- Job: carries the rails, screw bearings and deck edges of a soldering robot's 400 mm table axis. 200 a year.
- Datum: u along travel from its middle, v across, w up from the bearing blocks' seat.
- Two rails, 15 wide and 500 long, centred at v = ±19, undersides at w = -3; 13 M3 screws each at 40 pitch. They must lie parallel to each other and level with the blocks.
- Two bearing blocks, feet 44 x 16, at u = ±264; M5 threads in their undersides at v = ±15.
- A carriage 71 wide runs between w = 13 and 19.5. Its four runners, each 32 wide, reach out to v = ±35 and down to w = 1.
- Cross bars underneath at w = -18: M6 at u = -281 and 220, v = ±33.
- Deck panels lie on top at w = 64: M3 at v = ±45.5, u = -247, -77, 93, 263.
- An M5 sensor looks in from the side through the wall at v = -42, at u = -240, w = 16.
- Floor trays begin at v = ±43; a motor plate stands at u = 272. Its motor lies beside the bed from there back to u = 216, and begins at v = 51.
- Load: 20 kg, centred up to 138 mm off the carriage.

Everything here repeats along one line, so a 6063-T6 extrusion sawn to 568 mm gives floor, walls and deck lips at once. The channel is 84 wide, which leaves 1 mm to each tray. Its 5 mm walls stand 1.5 mm clear of the carriage, and 6 mm lips turn outward at the top for the deck's M3 threads.

An extruded floor isn't flat enough for rails. It is drawn 0.5 mm high, and a 72 mm band is milled down to the blocks' seat. The rail seats go 3 mm deeper in the same holding, so rails and bearings share one reference. Each seat is 1.5 mm wider than its rail, and the rail is pushed against the inner shoulder.

The runners set the band's width. 60 mm would take in the blocks and the rail seats, but it ends at v = ±30, and from there to ±35 the runners would pass only 0.5 mm above the floor as extruded, which its thickness tolerance and bow can use up. At 72 mm the band reaches ±36, which gives the runners 1 mm throughout and keeps the cutter 1 mm off the walls.

The floor is 18 mm thick. That takes the blind M3 and M6 threads, and lets the blocks' M5 heads sink 5.5 mm from below, clear of the bars and the bench side. A relief 18 wide and 8 deep runs under the middle, where no screw needs the metal.

The model, in FreeCAD:

```python
"""Bed."""

import FreeCAD as App
import Part
from FreeCAD import Vector

BACK = Vector(0, 1, 0)
UP = Vector(0, 0, 1)
DOWN = Vector(0, 0, -1)
BOTH = (-1, 1)
PITCH = {3: 0.5, 5: 0.8, 6: 1}  # ISO 261, coarse
CLEAR = {5: 5.5}  # ISO 273, medium
SPOT = {5: 10}  # counterbores for ISO 4762 heads
BASE_FRONT = 30
BASE_REAR = 638
UNDER_Z = 20
LEDGE_T = 6
BAR_Y = (-1, 500)
BAR_ROW = 46
BAR_BED_X = 33
DECK_SCREW_X = 45.5
DECK_SCREW_PITCH = 170
DECK_MID = (BASE_FRONT + BASE_REAR) / 2
DECK_SCREW_Y = [DECK_MID + k * DECK_SCREW_PITCH for k in (-1.5, -0.5, 0.5, 1.5)]
X_AXIS = Vector(0, 326, 38)
BLOCK_U = 256
BLOCK_T = 16
BLOCK_FOOT_V = 15
END_U = BLOCK_U + BLOCK_T
CARRIAGE_W = 13
RAIL_L = 500
SENSOR_U = -240
SENSOR_W = 16
RAIL_15 = dict(w=15, pitch=40, top=16)
X_RAIL_V = 19
X_SEAT = CARRIAGE_W - RAIL_15["top"]
BED_HALF, BED_IN, BED_LIP, BED_UNDER, CHANNEL_H, BED_RELIEF, SEAT_SLACK, SEAT_R = 42, 37, 50, UNDER_Z - 38, 64, (9, 8), 1.5, 7.5
BED_START, BED_FLOOR, BED_SKIM, BLOCK_SUNK = BASE_FRONT - X_AXIS.y, 0.5, 72, 5.5


def mirrored(half):
    """A whole outline from its right half."""
    return [*half, *[(-y, z) for y, z in half[::-1]]]


def tapped(points, way, m, depth, blind=True):
    core, floor = round(m - PITCH[m] + 0.01, 1), depth + 2 * PITCH[m] + 0.5
    tools = []
    for p in points:
        at = Vector(*p)
        tools.append(Part.makeCylinder(m / 2, depth, at, way))
        if blind:
            tools.append(Part.makeCylinder(core / 2, floor - depth, at + way * depth, way))
            tools.append(Part.makeCone(core / 2, 0, 0.3 * core, at + way * floor, way))
    return tools


def counterbored(points, way, m, sunk, depth):
    tools = []
    for p in points:
        at = Vector(*p)
        tools.append(Part.makeCylinder(SPOT[m] / 2, sunk, at, way))
        tools.append(Part.makeCylinder(CLEAR[m] / 2, depth - sunk, at + way * sunk, way))
    return tools


def window(x, y, top, width, height, r, depth):
    """A pocket with rounded corners, centred on (x, y), going down from top."""
    box = Part.makeBox(width, height, depth, Vector(x - width / 2, y - height / 2, top - depth))
    return box.makeFillet(r, [e for e in box.Edges if e.BoundBox.ZLength > depth / 2])


def rail_holes(rail, length):
    count = int((length - 12) // rail["pitch"]) + 1
    return [(k - (count - 1) / 2) * rail["pitch"] for k in range(count)]


BLOCK_FEET = [(a * (BLOCK_U + BLOCK_T / 2), b * BLOCK_FOOT_V) for a in BOTH for b in BOTH]


def bed_section():
    return mirrored([(BED_RELIEF[0], BED_UNDER + BED_RELIEF[1]), (BED_RELIEF[0], BED_UNDER), (BED_HALF, BED_UNDER), (BED_HALF, CHANNEL_H - LEDGE_T), (BED_LIP, CHANNEL_H - LEDGE_T), (BED_LIP, CHANNEL_H), (BED_IN, CHANNEL_H), (BED_IN, BED_FLOOR)])


outline = [Vector(BED_START, y, z) for y, z in bed_section()]
bed = Part.Face(Part.makePolygon(outline + outline[:1])).extrude(Vector(END_U - BED_START, 0, 0))
bed = bed.cut(Part.makeBox(END_U - BED_START, BED_SKIM, BED_FLOOR, Vector(BED_START, -BED_SKIM / 2, 0)))  # the bearing blocks' seat, milled with the rails', and wide enough to clear the runners
for s in BOTH:
    bed = bed.cut(window(0, s * (X_RAIL_V + SEAT_SLACK / 2), BED_FLOOR, RAIL_L + 2 * SEAT_R + 1, RAIL_15["w"] + SEAT_SLACK, SEAT_R, BED_FLOOR - X_SEAT))  # rail seats, with a shoulder on the inner side
bed = bed.cut(tapped([(u, s * X_RAIL_V, X_SEAT) for s in BOTH for u in rail_holes(RAIL_15, RAIL_L)], DOWN, 3, 8))
bed = bed.cut(counterbored([(*p, BED_UNDER) for p in BLOCK_FEET], UP, 5, BLOCK_SUNK, -BED_UNDER))
bed = bed.cut(tapped([(y + BAR_ROW - X_AXIS.y, s * BAR_BED_X, BED_UNDER) for s in BOTH for y in BAR_Y], UP, 6, 12))
bed = bed.cut(tapped([(y - X_AXIS.y, s * DECK_SCREW_X, CHANNEL_H) for s in BOTH for y in DECK_SCREW_Y], DOWN, 3, LEDGE_T, blind=False))
bed = bed.cut(tapped([(SENSOR_U, -BED_HALF, SENSOR_W)], BACK, 5, BED_HALF - BED_IN, blind=False))

result = bed.removeSplitter()
Part.show(result)
```
